The lower wall of a round robot base hides the chassis and takes knocks from shoes and luggage; 60 are needed a year. Sizes count from the floor and the base's vertical axis. The chassis is a disc of 290 mm radius, 62 to 70 mm up. Six M4 standoffs hang from it to 34 mm height, at 275 mm radius and at 22, 90, 158, 202, 270 and 338°. The upper cover starts at 78 mm height with a 300 mm radius, and a light strip hides the joint from 74 mm up. Four casters at x ±164, y ±190 mm sweep circles of about 43 mm radius. Sensors and brake knobs reach below the wall, out to 280 mm radius. The wall must come off from below and clear a floor that is damp at times.

At 60 a year a vacuum-formed tray suits a ring of 600 mm across. It is 2.5 mm ABS with 3° of draft and a 16 mm rounded lower edge, which also keeps the sheet from thinning at a sharp corner.

The wall runs from 31.5 to 77.5 mm, leaving 0.5 mm under the upper cover, where the light strip hides it. A router then takes out the tray's floor to a radius of 282 mm, so that sensors and knobs can reach through. Six rounded tabs stay, each with a 5 mm hole that gives an M4 screw some play for the formed part's scatter.

Round each caster a cut of 44.5 mm radius leaves about 1.5 mm to the sweep. It takes only floor and rounded edge; above 47.5 mm the wall runs unbroken all round.

The model, in build123d:

```python
"""Skirt. With room for the casters to swivel."""

import math
from build123d import *

BASE_R = 300
SKIRT_T = 2.5
COVER_DRAFT = 3
SKIRT_Z = 31.5
SEAM_Z = 78
SEAM_GAP = 0.5
SKIRT_EDGE_R = 16
CASTER_AT = (164, 190)
SPACER_TURNS = (22, 90, 158, 202, 270, 338)
SPACER_R = 275
SKIRT_HOLE_R, SKIRT_TAB_R, SKIRT_BLEND_R, CASTER_ROOM_R = 282, 16, 5, 44.5
Z = Vector(0, 0, 1)
LOW = (Align.CENTER, Align.CENTER, Align.MIN)


def skirt(inset, top=SEAM_Z - SEAM_GAP):
    """The solid that the skirt encloses, or with inset its inside."""
    lean = math.tan(math.radians(COVER_DRAFT))
    with BuildPart() as body:
        with Locations((0, 0, SKIRT_Z + inset)):
            Cone(BASE_R - inset - (SEAM_Z - SKIRT_Z - inset) * lean, BASE_R - inset + (top - SEAM_Z) * lean, top - SKIRT_Z - inset, align=LOW)
        fillet(body.edges().sort_by(Axis.Z)[0], SKIRT_EDGE_R - inset)
    return body.part


def polar(r, turn):
    return r * math.cos(math.radians(turn)), r * math.sin(math.radians(turn))


def grid(wide, high, middle=(0, 0)):
    return [(middle[0] + i * wide / 2, middle[1] + j * high / 2) for i in (-1, 1) for j in (-1, 1)]


def bores(d, mouths, depth, point=False):
    """Holes that go in against the z axis of each place; a blind one may end in the drill's point."""
    hole = Solid.make_cylinder(d / 2, depth, Plane(Z * -depth))
    if point:
        hole += Solid.make_cone(d * 0.4, 0, d * 0.24, Plane(Z * -depth, z_dir=-Z))
    return [place * hole for place in mouths]


CASTERS = grid(2 * CASTER_AT[0], 2 * CASTER_AT[1])


def skirt_opening(inset=0):
    """Its floor is cut out but for a tab at each screw."""
    inner = SKIRT_HOLE_R - SKIRT_BLEND_R
    half = math.degrees(math.acos((inner ** 2 + SKIRT_HOLE_R ** 2 - (SKIRT_TAB_R + SKIRT_BLEND_R) ** 2) / (2 * inner * SKIRT_HOLE_R)))
    with BuildSketch(Plane.XY.offset(SKIRT_Z)) as opening:
        with BuildLine():
            for turn, following in zip(SPACER_TURNS, SPACER_TURNS[1:] + SPACER_TURNS[:1]):
                tab, rim = Vector(polar(SKIRT_HOLE_R, turn)), [polar(SKIRT_HOLE_R - inset, to) for to in (turn - half, turn + half, following - half)]
                flanks = [tab + (Vector(polar(inner, to)) - tab).normalized() * (SKIRT_TAB_R + inset) for to in (turn - half, turn + half)]
                RadiusArc(rim[0], flanks[0], inset - SKIRT_BLEND_R)
                ThreePointArc(flanks[0], polar(SKIRT_HOLE_R - SKIRT_TAB_R - inset, turn), flanks[1])
                RadiusArc(flanks[1], rim[1], inset - SKIRT_BLEND_R)
                RadiusArc(rim[1], rim[2], inset - SKIRT_HOLE_R)
        make_face()
    return opening.sketch


with BuildPart() as tray:
    add(skirt(0))
    add(skirt(SKIRT_T, SEAM_Z + 5), mode=Mode.SUBTRACT)
    extrude(skirt_opening(), 5, both=True, mode=Mode.SUBTRACT)
    add(bores(2 * CASTER_ROOM_R, [Pos(*p, SKIRT_Z + SKIRT_EDGE_R) for p in CASTERS], SKIRT_EDGE_R + 1), mode=Mode.SUBTRACT)
    add(bores(5, [Pos(*polar(SPACER_R, turn), SKIRT_Z + 5) for turn in SPACER_TURNS], 6), mode=Mode.SUBTRACT)

result = tray.part
```
